Users of a chromatography cabinet snap an upright glass column, 26 mm in diameter, into two of these clips on its front and pull it out again by hand.
- Each clip sits on the face of a 3 mm plate with a level slot, 4 mm wide. It must slide along the slot and lock anywhere.
- An M3 bolt comes forward through the slot. Its head lies behind the plate, its square neck stops it turning, and it measures 16 mm under the head.
- A knurled nut, 12 mm across and 6.9 mm tall, goes on in front and is tightened with the fingers.
- Fluid modules on either side leave 102 mm of width.
- Buffer, 1 M sodium hydroxide and 20% ethanol may drip on it, at 4 to 35 °C.
- 1,200 a year, with no money for a mould.

The clip has one profile all the way through, so it can be laser-cut from 12 mm plate and needs no mould. Only the bolt's hole is drilled afterwards. Acetal is springy and slides well. It must be the copolymer (POM-C), which stands these liquids; sodium hydroxide attacks the homopolymer.

The bore is 25.6 mm, so a 26 mm column keeps the arms slightly open and is gripped. The mouth is 22 mm wide: each arm, 2.5 mm thick, bends out (26 - 22) / 2 = 2 mm as the column passes. Sloped ends guide it in. Only an 8 mm stem joins the ring to the foot, which leaves the arms free to bend over most of their length.

The bolt fixes the foot's thickness. Of its 16 mm, the plate takes 3 and the nut 6.9, which leaves 6.1, so the foot is 6 mm. The hole is 23 mm to one side of the column. The nut then clears the ring by 5 mm and can be turned with a column in place.

CAD program (CadQuery, mm):

```python
"""Column clip. A column snaps in between its arms; a bolt whose head slides behind the slotted plate clamps its foot."""

from math import sqrt
import cadquery as cq

COLUMN_CLIP = (25.6, 2.5, 12)
CLIP_SCREW_X = -23
CLIP_OUT, CLIP_FOOT, CLIP_MOUTH = 24, 6, 22

(bore, arm, h), mouth = COLUMN_CLIP, CLIP_MOUTH / 2
throat = CLIP_OUT + sqrt((bore / 2) ** 2 - mouth ** 2)

foot = (
    cq.Workplane("XY")
    .polyline([
        (CLIP_SCREW_X - 7, 0), (8, 0), (8, CLIP_FOOT), (4, CLIP_FOOT),
        (4, CLIP_OUT), (-4, CLIP_OUT), (-4, CLIP_FOOT), (CLIP_SCREW_X - 7, CLIP_FOOT),
    ])
    .close()
    .extrude(h)
)
ring = cq.Workplane("XY", origin=(0, CLIP_OUT, 0))
opening = (
    cq.Workplane("XY")
    .polyline([
        (0, CLIP_OUT), (mouth, throat), (mouth + 6, throat + 10),
        (-mouth - 6, throat + 10), (-mouth, throat),
    ])
    .close()
    .extrude(h)
)
screw_hole = (
    cq.Workplane("XZ", origin=(CLIP_SCREW_X, 0, h / 2))
    .circle(3.4 / 2)
    .extrude(-CLIP_FOOT)
)

clip = (
    foot
    .union(ring.circle(bore / 2 + arm).extrude(h))
    .cut(ring.circle(bore / 2).extrude(h))
    .cut(opening)
    .cut(screw_hole)
)

result = clip
```
